- The moving half of a drone arm's folding joint. Datum: x outward along the arm's axis from the hinge pin, y toward the pin, z along it.
- Arm: carbon tube, 40 outside, from x 14 outward. A 4 mm dowel at x 23, from +y, sets its depth and roll.
- Pin: 6 mm, at y 28, between ears 32 apart; their slot's floor is at y 19.5. Swing: up to 144°.
- The fixed half of the joint takes y below 0, out to x 68.
- A lock sleeve screws over both halves: square thread 49.5 × 5, x 27 to 47; cone 46.3 across at x 49 and 45.2 at x 68; then a 45.2 bore to x 86. An O-ring of 42 × 1.5 is to drag in that bore. The thread is right-handed and runs on from the fixed half's: its groove is 2.7 wide and 46.5 across the floor, and its middle crosses the +y side at x 32.
- Locked, it passes on 147 N m. Unlocked, only the arm's weight.
- Spray and grit. 1,800 a year.

This half needs a round, threaded outside and a tongue on one side. I start from a hollow 6061-T6 profile, a round with a rib. It holds about half the metal of a solid 62 × 50 bar, though four fifths of it is still cut away. It is turned all round, then milled down to the half with y above 0.

From x 70 to 84 the ring stays whole. With the half shell it gives the epoxy some 5,000 mm² on the tube, in a bore of 40.06 mm. The wall is 3.2 mm under the thread.

The tongue is 31.7 mm wide, for 0.3 mm of play between the ears. It ends in a 7.5 mm radius round the pin and passes the slot's floor by 1 mm. The pin's hole is 6.05 mm, slightly loose, because the sleeve and not the pin aligns the locked arm.

A groove at x 77, 42.8 mm across its floor, lets the O-ring stand 0.3 mm proud of the sleeve's bore. The thread's ends are pointed at the split, so the sleeve finds its way across.

The model, in CadQuery:

```python
"""Fold socket."""

import math
import cadquery as cq

Y = (0, 1, 0)
TUBE_D = 40
PIN_Y, PIN_D = 28, 6
COLLAR_D = 50
SLOT_W = 32
EYE_R = 7.5
SHELL_START = 13.5
SHELL_FILLET = 2
LOCK_D, LOCK_CORE, LOCK_LEAD, LOCK_SPAN = 49.5, 46.5, 5, (27, 47)  # square thread, half on the root and half on the socket
LOCK_GROOVE = 2.7
RELIEF_D, RELIEF_START = 46, 19
CONE = [(49, 46.3), (68, 45.2)]  # x, diameter
RING_D, RING_SPAN = 45, (70, 84)
DRAG_X = 77
DRAG_GROOVE = (42.8, 2)
LEAD_IN_D, LEAD_IN_R, LEAD_IN_ANGLE = 4.6, 24.4, 60  # the half threads are pointed at the split
SOCKET_DOWEL_X = 23  # sets the arm tube's depth and roll
DOWEL = (4, 8, -24.5)  # diameter and length; the third value isn't used here


def outline(points):
    """A sketch through corners (x, y) or (x, y, radius)."""
    corners = [p[:2] for p in points]
    sketch = cq.Sketch().polygon([*corners, corners[0]])
    for x, y, *radius in points:
        if radius:
            sketch = sketch.reset().vertices(cq.selectors.NearestToPointSelector((x, y, 0))).fillet(radius[0])
    return sketch.reset()


TROUGH_D = TUBE_D + 0.06
LOCK_PROFILE = [(RELIEF_START, RELIEF_D / 2), (LOCK_SPAN[0], RELIEF_D / 2), (LOCK_SPAN[0], LOCK_D / 2), (LOCK_SPAN[1], LOCK_D / 2), *[(x, d / 2) for x, d in CONE]]
TONGUE = [(SHELL_START, PIN_Y - EYE_R, SHELL_FILLET), (-EYE_R, PIN_Y - EYE_R, EYE_R - 0.2), (-EYE_R, PIN_Y + EYE_R, EYE_R - 0.2), (6, PIN_Y + EYE_R, 10), (RELIEF_START + 4, COLLAR_D / 2 + 1)]
SOCKET_SIDE = [(RING_SPAN[1] + 5, -30), (RING_SPAN[0], -30), (RING_SPAN[0], 0, SHELL_FILLET), (SHELL_START, 0), *TONGUE, (RING_SPAN[1] + 5, COLLAR_D / 2 + 1)]


def hinge_bar(width, reach):
    """The drawn bar of a fold piece: a round with a rib toward the pin."""
    rib = cq.Workplane("YZ").center(reach / 2, 0).rect(reach, width).extrude(90, both=True)
    return cq.Workplane("YZ").circle(COLLAR_D / 2).extrude(90, both=True).union(rib)


LOCK_PHASE = 22  # middle of the male groove where it crosses +y


def lock_groove(inner, outer, phase):
    """The turns of a square groove, right-handed about x."""
    middle = (inner + outer) / 4
    path = cq.Wire.makeHelix(LOCK_LEAD, LOCK_LEAD, middle)
    one_turn = cq.Workplane("XZ").center(middle, 0).rect((outer - inner) / 2, LOCK_GROOVE).sweep(path, isFrenet=True).val()
    return [one_turn.moved(cq.Location(cq.Plane.named("YZ", (phase + k * LOCK_LEAD, 0, 0)))) for k in range(6)]


LEAD_IN_DEPTH = LEAD_IN_D / 2 / math.tan(math.radians(LEAD_IN_ANGLE / 2))
LEAD_INS = [(LOCK_PHASE + (k - side / 4 + 0.5) * LOCK_LEAD, 0, side * LEAD_IN_R) for side, turns in ((1, range(1, 6)), (-1, range(5))) for k in turns]  # where the groove crosses the split


def ring_groove(x, width, floor_d):
    return cq.Workplane("YZ", origin=(x - width / 2, 0, 0)).circle(COLLAR_D).circle(floor_d / 2).extrude(width)


SOCKET_BAR = (SLOT_W - 0.3, PIN_Y + EYE_R + 1)


def make_fold_socket():
    turned = (
        cq.Workplane("XY")
        .polyline([
            (-EYE_R - 1, TROUGH_D / 2),
            (-EYE_R - 1, 60),
            (RELIEF_START, 60),
            *LOCK_PROFILE,
            (RING_SPAN[0], RING_D / 2),
            (RING_SPAN[1] - 0.4, RING_D / 2),
            (RING_SPAN[1], RING_D / 2 - 0.4),
            (RING_SPAN[1], TROUGH_D / 2 + 0.3),
            (RING_SPAN[1] - 0.3, TROUGH_D / 2),
        ])
        .close()
        .revolve(360, (0, 0, 0), (1, 0, 0))
    )
    side = cq.Workplane("XY").placeSketch(outline(SOCKET_SIDE)).extrude(COLLAR_D, both=True)
    socket = hinge_bar(*SOCKET_BAR).intersect(turned).intersect(side)

    for turn in lock_groove(LOCK_CORE, LOCK_D + 1, LOCK_PHASE):
        socket = socket.cut(turn)
    for at in LEAD_INS:
        socket = socket.cut(cq.Solid.makeCone(LEAD_IN_D / 2, 0, LEAD_IN_DEPTH, cq.Vector(*at), cq.Vector(*Y)))
    socket = socket.cut(ring_groove(DRAG_X, DRAG_GROOVE[1], DRAG_GROOVE[0]))

    pin_hole = cq.Workplane("XY").center(0, PIN_Y).circle((PIN_D + 0.05) / 2).extrude(COLLAR_D, both=True)
    dowel_seat = cq.Workplane("XZ").center(SOCKET_DOWEL_X, 0).circle((DOWEL[0] - 0.03) / 2).extrude(-RELIEF_D)
    return socket.cut(pin_hole).cut(dowel_seat)


result = make_fold_socket()
```
